The belt that moves a washer's plate carrier turns back round an idler, and this part holds the idler below a 3 mm steel frame. From the frame's underside, the belt's middle and that of the idler, which has a 5 mm bore on ball bearings and is 8.6 mm wide, lie 15 mm down; the frame has a slot 4.5 mm wide along the belt, in which this part is shifted by up to 6 mm to tension it and then locked from above with an M4 screw. The motor can pull with 44 N in each run of the belt, so 88 N on the idler, and 1,000 are needed a year.

It hangs from one end and carries a bearing at the other, so it is a stepped pin, turned from free-cutting stainless bar and passivated.

The upper part is 10 mm thick and 10.5 mm long. It bridges the 4.5 mm slot with 2.75 mm of face on each side. Tilting by the belt, 88 x 15 = 1,320 N mm, asks about 300 N of screw tension over that face, far less than an M4 screw gives. The thread in the end is 6.5 mm deep.

The journal is 4.96 mm, a sliding fit in the 5 mm bore. At the shoulder it sees 88 x 4.5 / 12 = 33 MPa. A groove 4 mm in diameter and 0.8 mm wide, 9 mm below the shoulder, takes a retaining clip and leaves the 8.6 mm idler 0.4 mm of end play, so the bearings aren't pinched. The journal's end is chamfered to lead the idler on.

The part in CadQuery (millimetres):

```python
"""Idler post."""

import cadquery as cq

CARRIER_Z = 44
SLIDE = (44, 60, 20)
ROD_Z = CARRIER_Z + SLIDE[2] / 2
FRAME_Z = 69
IDLER_W = 8.6
POST_D = 10
JOURNAL_D = 4.96
CLIP_GROOVE = (4, 0.8)
POST_L = FRAME_Z - ROD_Z - IDLER_W / 2 - 0.2
THREAD_PITCH = {3: 0.5, 4: 0.7, 6: 1, 8: 1.25}
TAP_DRILL = {3: 2.5, 4: 3.3, 6: 5, 8: 6.8}
TAP_DEPTH = {"plastic": 8.5, "manifold": 7, "nut": 7.5, "arm": 9.5, "flag": 5.5, "belt": 5.5, "idler": 6.5, "support": 9, "strip": 5.5}


def tapped(part, plane, points, d, depth):
    """Cuts blind threads, drilled three pitches deeper."""
    drill_depth = depth + 3 * THREAD_PITCH[d]
    threads = cq.Workplane(plane).pushPoints(points).circle(d / 2).extrude(-depth)
    drills = cq.Workplane(plane).pushPoints(points).circle(TAP_DRILL[d] / 2).extrude(-drill_depth)
    return part.cut(threads).cut(drills)


POST_GROOVE = POST_L + IDLER_W + 0.4
POST_END = POST_GROOVE + CLIP_GROOVE[1] + 1.5

part = (
    cq.Workplane("XY")
    .circle(POST_D / 2)
    .extrude(-POST_L)
    .faces("<Z")
    .workplane()
    .circle(JOURNAL_D / 2)
    .extrude(POST_END - POST_L)
    .faces("<Z")
    .edges()
    .chamfer(0.3)
)

groove = (
    cq.Workplane("XY", origin=(0, 0, -POST_GROOVE))
    .circle(POST_D / 2)
    .circle(CLIP_GROOVE[0] / 2)
    .extrude(-CLIP_GROOVE[1])
)
part = part.cut(groove)

result = tapped(part, "XY", [(0, 0)], 4, TAP_DEPTH["idler"])
```
